A robot's hand tilts between two supports, and this part is the driven one: it carries the whole tilting torque, 29.4 kN m and 58 kN m in an emergency stop, from a reducer to the hand, besides a share of the weight of a 2,000 kg load. The reducer's turning face is 400 mm across, with a 160 mm spigot 8 mm high and sixteen M20 threads on a 290 mm circle. The hand's machined pad lies in the same plane, from 295 to 466 mm from the tilt axis and 391 mm high, in iron at least 40 mm deep; the arm works in dust and wash water, and 30 are needed a year.

Both neighbours share one plane, so the arm is a flat plate-like casting with two raised pads on its rear side, machined level with each other. It is ductile iron, sand-cast, 54 mm thick over the reducer and 34 at the outer end, where spot faces leave 32 under the screw heads.

Sixteen M20 screws on the reducer hold about 70 kN m by friction, which is enough. On the pad there is room for seven, on an arc of 428 mm radius. They hold only 7 x 200 kN x 0.15 x 91 mm = 19 kN m. Two 40 mm dowels, 280 mm apart, take the rest. Even without friction each would see 58/0.28 = 207 kN in a stop: 165 MPa of shear in the pin and 129 MPa of pressure on the iron. Both are round, and their holes are bored to position so that they share the load.

A ring channel 22 mm deep sinks the reducer's screw heads. It leaves 32 mm under them, the same as at the pad, so one screw length serves both.

The part in FreeCAD (millimetres):

```python
"""Side arm. J5 is the tilt axis, here z; both pads lie on z = 0, and the one for the hand is toward +x."""

import math
import FreeCAD as App
import Part
from FreeCAD import Vector


def polar(r, angle, centre=Vector(0, 0, 0)):
    return centre + Vector(r * math.cos(math.radians(angle)), r * math.sin(math.radians(angle)), 0)


def ring(d, count, start=0):
    """Points of a bolt circle."""
    return [polar(d / 2, start + 360 * k / count) for k in range(count)]


def paired(points):
    """The points and their images across the first axis."""
    return [Vector(u, side * v, 0) for side in (1, -1) for u, v in points]


DRAFT = 1.5
LEAD_IN = 1
EDGE_BREAK = 0.5  # of milled edges that a hand meets; where a milled face runs out in the cast skin, the fettler files it before painting
CLEAR = {3: 3.2, 4: 4.5, 6: 6.6, 8: 9, 10: 11, 12: 13.5, 16: 17.5, 20: 22, 24: 26}  # ISO 273
SPOT = {8: 15, 10: 18, 12: 20, 16: 26, 20: 33, 24: 40}
SIDE_ARM_DOWEL = (40, 80)
J5_OUTPUT = 400
J5_PILOT = 160  # of the output's face
J5_OUTPUT_SCREWS = (20, 290, 16)  # thread, circle, count
ARM_R = 215
ARM_HALF = 205
BEAM_REAR = 285
SIDE_ARM_THICK, SIDE_ARM_STEP, SIDE_ARM_END, SIDE_ARM_LOW, SIDE_ARM_RING = 54, 398, 458, 32, (360, 224, 22)
SIDE_ARM_SCREWS, SIDE_ARM_DOWELS = [polar(428, 7 * k) for k in range(-3, 4)], paired([(335, 140)])  # two round dowels carry the torque of J5 with the screws
DOWEL_PLAY = 0.06
PAD_LEVEL = 8  # where the pads meet the arm


def end_corners(distance, normal, radius, r):
    """The rounded corners, upper and lower, between the straight sides and the arc about J5.

    The sides lie at that distance from J5, with their normals at plus and minus that angle.
    Each corner is given as its start on the side, its middle and its end on the arc."""
    turn = normal - math.degrees(math.acos((distance - r) / (radius - r)))
    return [[polar(r, side * angle, polar(radius - r, side * turn)) for angle in (normal, (normal + turn) / 2, turn)]
            for side in (1, -1)]


def arced(rear, half_high, radius, r):
    """An outline from a straight rear edge to an arc about J5, with rounded corners."""
    upper, lower = end_corners(half_high, 90, radius, r)
    rear_upper = [polar(r, angle, Vector(rear + r, half_high - r, 0)) for angle in (90, 135, 180)]
    rear_lower = [polar(r, angle, Vector(rear + r, r - half_high, 0)) for angle in (180, 225, 270)]
    edges = [Part.Arc(lower[2], Vector(radius, 0, 0), upper[2]),
             Part.Arc(upper[2], upper[1], upper[0]),
             Part.LineSegment(upper[0], rear_upper[0]),
             Part.Arc(*rear_upper),
             Part.LineSegment(rear_upper[2], rear_lower[0]),
             Part.Arc(*rear_lower),
             Part.LineSegment(rear_lower[2], lower[0]),
             Part.Arc(*lower)]
    return Part.Wire([e.toShape() for e in edges])


def fork_arm(radius, inset=0):
    """The outline of the arm's thick part: round about J5, straight, and ending in an arc about J5."""
    normal = math.degrees(math.acos((ARM_R - (ARM_HALF - 2)) / radius))
    r = ARM_R - inset
    upper, lower = end_corners(r, normal, radius - inset, 20 - inset)
    edges = [Part.Arc(lower[2], Vector(radius - inset, 0, 0), upper[2]),
             Part.Arc(upper[2], upper[1], upper[0]),
             Part.LineSegment(upper[0], polar(r, normal)),
             Part.Arc(polar(r, normal), Vector(-r, 0, 0), polar(r, -normal)),
             Part.LineSegment(polar(r, -normal), lower[0]),
             Part.Arc(*lower)]
    return Part.Wire([e.toShape() for e in edges])


def drafted(base, end, level, end_level):
    """The solid between two outlines at their levels."""
    return Part.makeLoft([base.translated(Vector(0, 0, level)), end.translated(Vector(0, 0, end_level))], True, True)


def revolved(points):
    """A round piece about z from its half section of (radius, level) points."""
    corners = [Vector(r, 0, z) for r, z in points]
    return Part.Face(Part.makePolygon(corners + corners[:1])).revolve(Vector(0, 0, 0), Vector(0, 0, 1), 360)


def bore(d, depth):
    """A fitting bore from its mouth on z = 0 upward, with a lead-in."""
    r = d / 2
    return revolved([(0, -LEAD_IN), (0, depth), (r, depth), (r, LEAD_IN), (r + 2 * LEAD_IN, -LEAD_IN)])


def side_arm_form():
    draft = math.tan(math.radians(2 * DRAFT))
    inset = (SIDE_ARM_THICK - PAD_LEVEL) * draft
    arm = drafted(fork_arm(SIDE_ARM_STEP), fork_arm(SIDE_ARM_STEP, inset), PAD_LEVEL, SIDE_ARM_THICK)
    arm = arm.makeFillet(12, [e for e in arm.Edges if e.CenterOfMass.z > SIDE_ARM_THICK - 0.01])

    top = SIDE_ARM_LOW + 2
    inset = (top - PAD_LEVEL) * draft
    step = drafted(arced(BEAM_REAR, ARM_HALF - 6, SIDE_ARM_END, 20),
                   arced(BEAM_REAR + inset, ARM_HALF - 6 - inset, SIDE_ARM_END - inset, 20 - inset), PAD_LEVEL, top)

    inset = PAD_LEVEL * math.tan(math.radians(8))
    reducer_pad = Part.makeCone(J5_OUTPUT / 2 - inset, J5_OUTPUT / 2, PAD_LEVEL)
    housing_pad = drafted(arced(BEAM_REAR + 6 + inset, ARM_HALF - 10 - inset, SIDE_ARM_END - 2 - inset, 20 - inset),
                          arced(BEAM_REAR + 6, ARM_HALF - 10, SIDE_ARM_END - 2, 20), 0, PAD_LEVEL)
    return arm.fuse([step, reducer_pad, housing_pad]).removeSplitter()


def side_arm_cuts():
    outer, inner, deep = SIDE_ARM_RING
    # pilot on the reducer
    cuts = [bore(J5_PILOT, 10)]

    # dowels
    dowel = bore(SIDE_ARM_DOWEL[0] + DOWEL_PLAY, SIDE_ARM_DOWEL[1] / 2 + 2)
    cuts += [dowel.translated(at) for at in SIDE_ARM_DOWELS]

    # screw channel, with its outer and inner edges broken
    floor, low, high = SIDE_ARM_THICK - deep, SIDE_ARM_THICK - EDGE_BREAK, SIDE_ARM_THICK + EDGE_BREAK
    cuts.append(revolved([(inner / 2, floor), (inner / 2, low), (inner / 2 - 2 * EDGE_BREAK, high),
                          (outer / 2 + 2 * EDGE_BREAK, high), (outer / 2, low), (outer / 2, floor)]))

    # spot faces
    cuts += [Part.makeCylinder(SPOT[20] / 2, 3, at + Vector(0, 0, SIDE_ARM_LOW)) for at in SIDE_ARM_SCREWS]

    # screws; those of the reducer are half a step off its axes
    thread, circle, count = J5_OUTPUT_SCREWS
    cuts += [Part.makeCylinder(CLEAR[thread] / 2, SIDE_ARM_LOW + 1.5, at + Vector(0, 0, -0.5))
             for at in ring(circle, count, 180 / count) + SIDE_ARM_SCREWS]
    return cuts


form = side_arm_form()
cuts = side_arm_cuts()

result = form.cut(cuts)
Part.show(result)
```
